This is the top half of the housing at the end of an airplane's tail boom, 163 mm long, 5,000 a year, used in full sun; distances run aft from the housing's front end on the boom's axis. A 15 mm boom enters to 38 mm; the lower half meets this one level with the axis at both ends and, from 14 to 154 mm, along two planes that start 1.5 mm below the axis and rise 39° to each side, with 2.2 x 9.5 mm tapping screws coming up at 48, 94 and 141 mm. In each plane a tail surface's hinge line leaves the housing 43.5 mm out and 122.5 mm aft, swept 6.4° forward, with a 12 mm thick servo on that line, whose six-sided drive, 7.9 mm across corners, stands 5.3 mm out of the housing, and the surface's tongue, 24 mm wide, 11.9 mm thick and 17 mm deep, 43 to 67 mm ahead of it; each surface takes 8.5 N about 65 mm out from the housing, and this half is lowered over boom and servos before the surfaces are plugged in.

Mass this far behind the balance point costs ballast in front, so the shell is thin: 1 mm walls, 1.4 mm along the crown and 2 mm at the ends. ASA keeps its strength in the sun, and injection moulding gives skin, bosses and saddles in one piece.

The body of the housing tapers, and a fairing swells from it on each side to take a 12 mm servo and the surface's tongue. The valleys between them are rounded to 0.5 mm, since the surfaces' bending moment passes there: about 20 mm inside the fairings' outer ends it is 8.5 × (0.065 + 0.020) = 0.72 N·m each.

Plates 1.2 mm thick close the fairings' outer ends and stiffen them. Their notches for tongue and servo drive are open below, so the shell can be lowered over the servo drives already in place.

Two saddles hold the boom down from above. Three bosses with 1.85 mm pilot holes take the screws from below, so no heads show on top. Half of an 8 mm vent opens the rear end.

The model, in build123d:

```python
"""Upper tail shell. X runs to the left, Y aft from the airplane's nose, Z up from its skids; the housing's front end on the boom's axis is at (0, 574, 31.5)."""

import functools
import math
from itertools import accumulate
from build123d import *

DRAFT = 1
BORE_DRAFT = 0.6
CORNER_R = 0.5
ROOT_R = 0.4
PILOT_D = 1.85  # at the mouth of a boss, for a 2.2 tapping screw
SERVO_PLUG = (7.8, 2.6, 14)
TAIL_SERVO_PLUG = (6.5, 644, 33)
SERVO_W = 12
SERVO_CASE = (-6, 17)
BOOM_Z, BOOM_D = 31.5, 15
BOOM_BORE, BOOM_Y = 14, (340, 612)
TAIL_DIHEDRAL = 39
TAIL_SWEEP = 6.4
TAIL_APEX_Z = 30
TAIL_ROOT, TAIL_HINGE_Y = 43.5, 696.5  # where the hinge line leaves the housing: along the panel, aft
CLIP_Y = (-67, -43)
TAIL_SERVO_X = -5
POD_ROWS = ((574, 10.5, 20.8, 31.5, 42.2, 0), (581, 12.6, 18.2, 34.7, 44.8, 0.02), (590, 14.6, 16.3, 41.5, 47.5, 0.1), (610, 17, 14.3, 43.8, 50.5, 0.2),
            (650, 18, 13.6, 44.6, 52, 0.25), (690, 15.5, 15.2, 42.5, 49, 0.2), (708, 12.5, 17.8, 40.1, 46, 0.12), (726, 8.8, 22, 36.6, 41.5, 0.03),
            (737, 6.2, 25.4, 31.5, 37.7, 0))
POD_Y, POD_VENT = (574, 737), 8
POD_WALL, POD_CROWN, POD_END_WALL, END_PLATE = 1, 1.4, 2, 1.2
POD_SEAM = [(560, 0), (577, 0), (588, 1), (728.5, 1), (735, 0), (750, 0)]  # y, 0 where it is level and 1 where it follows the panels
POD_SCREWS, POD_SADDLES, BOOM_PEG = (622, 668, 715), (592, 609), (600.5, 3)
KEEL, KEEL_HALF = [(604, 17), (616, 11.5), (697, 11.5), (704, 19.5)], 3.7
KEEL_SLOTS = [(631.5, 654), (659, 662), (674, 696)]
POD_FRAMES, POD_FRAME_T, POD_FRAME_GAP = (628.8, 656.7), 0.9, 0.7
POD_PASSAGE = (17, 28.5, 1)  # through the frames, for the servos' leads and plugs: width, floor, corner radius
FAIRING_HALF = SERVO_W / 2 + POD_WALL
FAIRING_NOSE = [(-106.5, 0), (-104.5, 2.7), (-97, 5.2), (-83, 6.9), (-68, FAIRING_HALF)]
FAIRING_FLANK = [(-42, FAIRING_HALF), (-28, 6.2), (-23, FAIRING_HALF), (11.5, FAIRING_HALF), (18, 2.4), (28.5, 1.3)]
FAIRING_FOOT = (9, 586, 728.5)  # along the panel, leading and trailing y


def tan(degrees):
    return math.tan(math.radians(degrees))


def along(rows, at):
    """The row at a station, on curves through the given rows that never overshoot them."""
    steps = [b[0] - a[0] for a, b in zip(rows, rows[1:])]
    rates = [[(v - u) / h for u, v in zip(a, b)] for a, b, h in zip(rows, rows[1:], steps)]
    slopes = [rates[0], *([2 * p * q / (p + q) if p * q > 0 else 0 for p, q in zip(a, b)] for a, b in zip(rates, rates[1:])), rates[-1]]
    k = max([0, *(i for i, row in enumerate(rows[:-1]) if row[0] <= at)])
    t, h = (at - rows[k][0]) / steps[k], steps[k]
    return [(1 + 2 * t) * (1 - t) ** 2 * a + t * (1 - t) ** 2 * h * p + t * t * (3 - 2 * t) * b + t * t * (t - 1) * h * q
            for a, b, p, q in zip(rows[k], rows[k + 1], slopes[k], slopes[k + 1])]


def spaced(first, last, count):
    return [first + (last - first) * k / (count - 1) for k in range(count)]


def evenly(points, count):
    """Points at even steps along a polyline."""
    run = [0, *accumulate(math.dist(a, b) for a, b in zip(points, points[1:]))]
    found = []
    for s in spaced(0, run[-1], count):
        k = max(i for i in range(len(points) - 1) if run[i] <= s)
        found.append(tuple(a + (b - a) * (s - run[k]) / (run[k + 1] - run[k]) for a, b in zip(points[k], points[k + 1])))
    return found


def spline(points):
    return Edge.make_spline([Vector(p) for p in points], parameters=list(range(len(points))))


def joined_lofts(*runs):
    """One solid from lofts that follow each other; each run is (sections, ruled)."""
    faces = [face for wires, ruled in runs for face in Shell.make_loft(wires, ruled).faces()]
    solid = Solid(Shell([*faces, Face(runs[0][0][0]), Face(runs[-1][0][-1])]))
    return solid.fix()


def prism(plane, corners, depth, draft=0, radius=0):
    """A polygon drawn out from a plane; with draft it narrows as it goes."""
    with BuildPart() as part:
        with BuildSketch(plane) as outline:
            Polygon(*corners, align=None)
            if radius:
                fillet(outline.vertices(), radius)
        extrude(amount=abs(depth), dir=plane.z_dir * math.copysign(1, depth), taper=draft)
    return part.part


def rectangle(xs, ys):
    return [(xs[0], ys[0]), (xs[1], ys[0]), (xs[1], ys[1]), (xs[0], ys[1])]


def about(middle, size):
    return middle - size / 2, middle + size / 2


def block(xs, ys, zs):
    return Solid.make_box(xs[1] - xs[0], ys[1] - ys[0], zs[1] - zs[0], Plane((xs[0], ys[0], zs[0])))


def pin(start, way, diameter, length, draft=0):
    """A round pin from a point; with draft it narrows as it goes."""
    plane = Plane(start, z_dir=way)
    if not draft:
        return Solid.make_cylinder(diameter / 2, length, plane)
    return Solid.make_cone(diameter / 2, diameter / 2 - length * tan(draft), length, plane)


def level(z):
    return Plane.XY.offset(z)


def across(x):
    """A plane across the span, drawn on in (y, z)."""
    return Plane.YZ.offset(x)


def frame_at(y):
    """A plane across the body, drawn on in (x, z); it faces forward."""
    return Plane.XZ.offset(-y)


def mirrored(shape):
    return shape.mirror(Plane.YZ)


def quarter(half, high, full, lean, crown):
    """A quarter of a section, from its widest line to the centre line."""
    power, points = 2 / (2 + 4 * full), []
    for k in range(101):
        turn = math.pi / 4 * (1 - math.cos(math.pi * k / 100))
        rise = math.sin(turn) ** power
        x = (half - lean * abs(high) * rise) * (math.cos(turn) ** power if k < 100 else 0)
        points.append((x, high * rise * (1 - crown * (x / half) ** 2)))
    return points


def pod_section(row, wall, crown):
    """A smooth section of two sides that meet at the top and the bottom; its wall is so many times as thick at the top."""
    y, half, bottom, widest, top, full = row
    side = evenly(quarter(half - wall, top - widest - wall * crown, full, 0, 0)[::-1] + quarter(half - wall, bottom - widest + wall, full, 0, 0)[1:], 17)
    step = math.dist(side[0], side[1])
    return Wire([Edge.make_spline([Vector(hand * x, y, widest + z) for x, z in side], [(hand * step, 0, 0), (-hand * step, 0, 0)], parameters=list(range(17)), scale=False)
                 for hand in (1, -1)])


@functools.cache
def pod(rows, first, last, wall=0, crown=1):
    return Solid.make_loft([pod_section(along(rows, y), wall, crown) for y in spaced(first, last, round((last - first) / 7))])


PANEL_PLANE = Pos(0, 0, TAIL_APEX_Z) * Rot(0, -TAIL_DIHEDRAL, 0)
TAIL = PANEL_PLANE * Pos(TAIL_ROOT, TAIL_HINGE_Y) * Rot(0, 0, -TAIL_SWEEP)


def on_tail(out, y):
    """A point of the panel's outline in the tail's frame."""
    return (TAIL.inverse() * PANEL_PLANE * Pos(out, y)).position


def fairing_section(place, wall):
    nose = [(v + wall * max(1 - half / FAIRING_HALF, 0), max(half - wall * (1 if half > 3 else 0.8), 0)) for v, half in FAIRING_NOSE]
    flank = [(v, half - wall) for v, half in FAIRING_FLANK]
    if wall:
        flank = [*flank[:-3], (flank[-3][0] - wall / 2, flank[-3][1]), (flank[-2][0] - wall, flank[-2][1] - 0.2)]
    curve = [place(v, h) for v, h in nose[::-1]] + [place(v, -h) for v, h in nose[1:]]
    straight = [curve[-1], *(place(v, -h) for v, h in flank), *(place(v, h) for v, h in flank[::-1]), curve[0]]
    return Wire([spline(curve), *Wire.make_polygon(straight, close=False).edges()])


@functools.cache
def fairing(wall=0, end=0, radius=0):
    """The left socket fairing, in the tail's frame; its front edge is swept, the rest runs straight in, and its end may be rounded."""
    out, lead, trail = FAIRING_FOOT
    front, back = on_tail(out, lead), on_tail(out, trail)

    def foot(v, half):
        v += (front.Y - FAIRING_NOSE[0][0]) * max((FAIRING_NOSE[-1][0] - v) / (FAIRING_NOSE[-1][0] - FAIRING_NOSE[0][0]), 0)
        return Vector(front.X + (back.X - front.X) * (v - front.Y) / (back.Y - front.Y) - wall, v, half)

    last = math.radians(80)

    def rim(turn):
        return fairing_section(lambda v, half: Vector(end - radius * (math.sin(last) - math.sin(turn)), v, half), wall + radius * (1 - math.cos(turn)))

    flank = [fairing_section(foot, wall), rim(0)]
    return joined_lofts((flank, True), ([rim(turn) for turn in spaced(0, last, 4)], False)) if radius else Solid.make_loft(flank, ruled=True)


def both_sides(shape):
    placed = TAIL * shape
    return [placed, mirrored(placed)]


def keel():
    return prism(across(-5), KEEL, 10) & prism(level(KEEL[1][1]), rectangle(about(0, 2 * KEEL_HALF), (590, 720)), 9, -5)


@functools.cache
def housing(side):
    """The tail housing as one lump with rounded valleys, for the upper (1) shell or, with its keel, for the lower (-1)."""
    with BuildPart() as part:
        add(pod(POD_ROWS, *POD_Y))
        if side < 0:
            add(keel())
            fillet(part.edges(Select.NEW), CORNER_R)
        add(both_sides(fairing()))
        fillet(part.edges(Select.NEW).filter_by(lambda edge: edge.length > FAIRING_HALF / 2), CORNER_R)
    return part.part


def housing_frames(grow=0):
    """They run from socket to socket, and carry the lower shell's walls where the panels' tongues bear on them."""
    (width, floor, corner), gap, depth = POD_PASSAGE, POD_FRAME_GAP - grow, 34
    apex, top = TAIL_APEX_Z + (FAIRING_HALF - POD_WALL - gap) / math.cos(math.radians(TAIL_DIHEDRAL)), POD_FRAME_T / 2 + grow
    foot = top + depth * tan(BORE_DRAFT)
    section = [(-top, 0), (top, 0), (foot, -depth), (-foot, -depth)]
    side = [(width / 2 - grow + rise * tan(DRAFT), floor + grow + rise) for rise in (0, depth)]
    passage = prism(frame_at(POD_Y[1]), [*side, *((-x, z) for x, z in side[::-1])], POD_Y[1] - POD_Y[0], radius=corner)
    ends = both_sides(block((-END_PLATE - gap, 50), (-200, 100), (-50, 50)))
    return [Solid.make_loft([Wire.make_polygon([(x, y + aft, apex + abs(x) * tan(TAIL_DIHEDRAL) + up) for aft, up in section])
                             for x in (-TAIL_ROOT, 0, TAIL_ROOT)], ruled=True).cut(passage, *ends) for y in POD_FRAMES]


@functools.cache
def below_seam(side, end):
    """All below the seam of the upper (1) or lower (-1) shell, as far out as so much beyond the panels' roots; each shell's posts and frames reach across it."""
    sections = []
    for y, share in POD_SEAM:
        apex = BOOM_Z + (TAIL_APEX_Z - BOOM_Z) * share
        edge = apex + 90 * tan(TAIL_DIHEDRAL) * share
        sections.append(Wire.make_polygon([(0, y, apex), (90, y, edge), (90, y, -30), (-90, y, -30), (-90, y, edge)]))
    below = Solid.make_loft(sections, ruled=True).cut(*both_sides(block((end, 150), (-200, 100), (-150, 40))))
    posts = block(about(0, 12), (POD_SCREWS[0] - 4.5, POD_SCREWS[-1] + 4.5), about(BOOM_Z, 9))
    return below - posts if side > 0 else below + [posts, *housing_frames(0.3)]


def boom_peg():
    """Keys the boom."""
    return pin((0, BOOM_PEG[0], BOOM_Z - BOOM_BORE / 2 + 1), (0, 0, -1), BOOM_PEG[1] - 0.15, 13, -BORE_DRAFT)


def housing_bores(past=1):
    return [pin((0, POD_Y[0] - past, BOOM_Z), (0, 1, 0), BOOM_D + 0.1, BOOM_Y[1] - POD_Y[0] + past) - boom_peg(),
            pin((0, POD_Y[1] + past, BOOM_Z), (0, -1, 0), POD_VENT, POD_END_WALL + 1 + past)]


def servo_stops():
    """Posts that take each servo's torque and keep its place."""
    feet = [(TAIL * Pos(TAIL_SERVO_X - 15, aft, -SERVO_W / 2)).position for aft in (-SERVO_CASE[1] - 1.7, -SERVO_CASE[0] + 1.7)]
    posts = [pin(foot + Vector(0, 0, 5), (0, 0, -1), 2.4, 7, -DRAFT) for foot in feet]
    return [*posts, *map(mirrored, posts)]


def housing_posts(side):
    """Screw bosses, frames, saddles for the boom and webs for the servos' sockets, in the upper (1) or lower (-1) shell."""
    x, y, z = TAIL_SERVO_PLUG
    webs = [prism(level(z + 2), rectangle(about(hand * (x - SERVO_PLUG[1] / 2 - 0.52), 0.9), (y - 12, y - 3)), -26, -BORE_DRAFT) for hand in (1, -1)]
    saddles = [prism(level(BOOM_Z + (6.8 if side > 0 else -1)), rectangle(about(0, 9 if side > 0 else 20), about(y, 1.3 if side > 0 else 1.1)), side * 22, -BORE_DRAFT) for y in POD_SADDLES]
    bosses = [pin((0, y, BOOM_Z), (0, 0, side), 4.8 if side > 0 else 6.8, 24, -BORE_DRAFT) for y in POD_SCREWS]
    return [*saddles, *bosses, *([*webs, boom_peg(), *servo_stops(), *housing_frames()] if side < 0 else [])]


def keel_slots():
    with BuildPart() as slots:
        add([prism(level(KEEL[1][1] + 1.2), rectangle(about(0, 5), ys), 8, -3, 1) for ys in KEEL_SLOTS])
        fillet(slots.edges().group_by(Axis.Z)[0], CORNER_R)
    return slots.solids()


@functools.cache
def housing_room(side):
    """The room in the upper (1) or lower (-1) shell, round its posts; only the upper has plates that close the fairings."""
    with BuildPart() as part:
        add(pod(POD_ROWS, *POD_Y, POD_WALL, POD_CROWN / POD_WALL))
        add(block(about(0, 50), (POD_Y[0] + POD_END_WALL, POD_Y[1] - POD_END_WALL), (0, 60)), mode=Mode.INTERSECT)
        fillet(part.faces().filter_by(GeomType.PLANE).edges(), CORNER_R)
        add(both_sides(fairing(POD_WALL, -END_PLATE, CORNER_R * (side > 0))))
        add(housing_posts(side), mode=Mode.SUBTRACT)
        fillet(part.edges(Select.NEW), ROOT_R)
        if side < 0:
            add(keel_slots())
    return part.part


def end_plate_notches(end=1):
    dog = pin((-END_PLATE - 1, 0, 0), (1, 0, 0), 9, END_PLATE + 1 + end) + block((-END_PLATE - 1, end), about(0, 8.6), (-9, 0))
    return [*both_sides(dog), *both_sides(block((-END_PLATE - 1, end), (CLIP_Y[0] - 0.15, CLIP_Y[1] + 0.15), (-9, SERVO_W / 2)))]


def housing_pilot_holes():
    return [pin((0, y, BOOM_Z), (0, 0, 1), PILOT_D, min(along(POD_ROWS, y)[4] - BOOM_Z - 2, 17), BORE_DRAFT) for y in POD_SCREWS]


with BuildPart() as part:
    add(housing(1))
    add(housing_room(1), mode=Mode.SUBTRACT)
    add(below_seam(1, -END_PLATE), mode=Mode.SUBTRACT)
    add([*housing_bores(), *end_plate_notches(), *housing_pilot_holes()], mode=Mode.SUBTRACT)

result = part.part
```
